A hand latch on a yoke's arm locks a tilting cradle level. The latch's bolt lies outside the cradle's outline, so the cradle needs a bracket to carry the socket that the bolt enters.

Origin: the tilt axis on the cradle's end face, x to one side, y up. The face runs from y = -85 to 62 and has M6 tapped holes at (±82, 30) and (±75, -60). A trunnion flange of 134 mm diameter sits on the axis. A platter passes at y = 70.

The socket is a steel bush, 30 mm across and 42 mm long, held by an M8 screw. It belongs at (-145, -105) and points away from the cradle. The bolt's tip stands 43 mm from the end face when locked and 52 mm when drawn. An unbalanced payload pushes the bolt sideways with 900 N. Twenty a year.

The bolt's two positions fix the thickness. With a 42 mm socket, an 8 mm plate puts its mouth 50 mm from the cradle: the locked bolt enters by 7 mm, and the drawn one clears it by 2.

The outline is a U round the trunnion flange, 1 mm clear of it. It can't close over the top, as the flange reaches y = 67 and the platter passes at 70. From one lower corner a broad tab runs out to the socket.

The 900 N acts about 38 mm out from the plate, square to the tab's length, and so twists the tab with some 35 N m. Over nearly 60 mm of width, 8 mm steel takes that at about 30 MPa of shear, little for a yield of 235. So plain S235 will do, laser-cut in one flat piece. The socket's screw goes into an M8 thread in the plate itself, and four M6 screws hold the plate. It is tumbled and blackened.

The model, in CadQuery:

```python
"""Lock plate."""

import cadquery as cq

M6_CLEARANCE = 6.6
LOCK_THREAD = 8

BOLT_OUT = 17
HEAD_R = 128
LOCK_Y = HEAD_R + BOLT_OUT
LOCK_DROP = 105
CRADLE_LOW = -85
EAR_TOP = 62
LOCK_PLATE_T = 8
LOCK_PLATE_W = 190
LOCK_PLATE_BOLTS = [(-82, 30), (82, 30), (-75, -60), (75, -60)]
TRUNNION_FLANGE = 134
LOCK_SPOT = (-LOCK_Y, -LOCK_DROP)  # the socket's place, below the cradle's end face

# rows of (x, y, corner radius)
LOCK_PLATE = [
    (LOCK_PLATE_W / 2, CRADLE_LOW, 6),
    (LOCK_PLATE_W / 2, EAR_TOP, 4),
    (TRUNNION_FLANGE / 2 + 1, EAR_TOP, 4),
    (TRUNNION_FLANGE / 2 + 1, -TRUNNION_FLANGE / 2 - 1, TRUNNION_FLANGE / 2 + 0.5),
    (-TRUNNION_FLANGE / 2 - 1, -TRUNNION_FLANGE / 2 - 1, TRUNNION_FLANGE / 2 + 0.5),
    (-TRUNNION_FLANGE / 2 - 1, EAR_TOP, 4),
    (-LOCK_PLATE_W / 2, EAR_TOP, 4),
    (-LOCK_PLATE_W / 2 - 10, -30, 20),
    (-LOCK_Y - 35, -LOCK_DROP - 20, 18),
    (-LOCK_PLATE_W / 2, -LOCK_DROP - 20, 20),
    (-30, CRADLE_LOW - 10, 20),
    (30, CRADLE_LOW - 10, 20),
]

plate = cq.Workplane("XY").polyline([row[:2] for row in LOCK_PLATE]).close().extrude(LOCK_PLATE_T)
for x, y, radius in LOCK_PLATE:
    corner = cq.selectors.NearestToPointSelector((x, y, LOCK_PLATE_T / 2))
    plate = plate.edges("|Z").edges(corner).fillet(radius)

result = (
    plate
    .faces(">Z").workplane(origin=(0, 0, LOCK_PLATE_T))
    .pushPoints(LOCK_PLATE_BOLTS).hole(M6_CLEARANCE)
    .faces(">Z").workplane(origin=(0, 0, LOCK_PLATE_T))
    .pushPoints([LOCK_SPOT]).hole(LOCK_THREAD)
)
```
